A lifting carriage climbs 1,650 mm inside a sheet-steel mast, guided by one upright track on each side wall, which makes 600 tracks a year. On each side two acetal rollers, 51.2 mm across, run 7 to 25 mm from the wall and press forward or backward with up to 400 N, while adjustable acetal pads, 30 mm across, press toward the wall with up to 420 N. The mast is 2,046 mm high inside, and a steel cheek of the carriage moves past 32 mm from the wall.

The rollers need a face ahead and a face behind, and the pads need one square to both. A channel with its web on the mast's wall offers all three in a single length.

A 60 x 30 x 4 mm channel is 52 mm wide inside, so a 51.2 mm roller has 0.8 mm of play and touches only one flange at a time. The flanges end 30 mm from the wall, 5 mm past the rollers and 2 mm short of the moving cheek. The web's face is 4 mm from the wall, so the rollers clear it by 3 mm and only the pads rub there.

A roller's 400 N acts 12 mm from the web. Spread over 50 mm of flange that is about 36 MPa, little for S235.

The channel is sawn square to 2,046 mm, the mast's full inner height. The track then has no joint for a roller to cross.

The part in CadQuery (millimetres):

```python
"""Guide rail."""

import cadquery as cq

DECK_Z = 288
MAST_TOP = 2350
FOOT_T, CAP_T = 10, 6
MAST_Z = DECK_Z + FOOT_T
MAST_L = MAST_TOP - CAP_T - MAST_Z
TRACK = (60, 30, 4)


def make_guide_rail():
    w, h, wall = TRACK
    return (
        cq.Workplane("XY")
        .box(w, h, MAST_L, centered=(True, False, False))
        .cut(
            cq.Workplane("XY", origin=(0, wall, 0))
            .box(w - 2 * wall, h, MAST_L, centered=(True, False, False))
        )
    )


result = make_guide_rail()
```
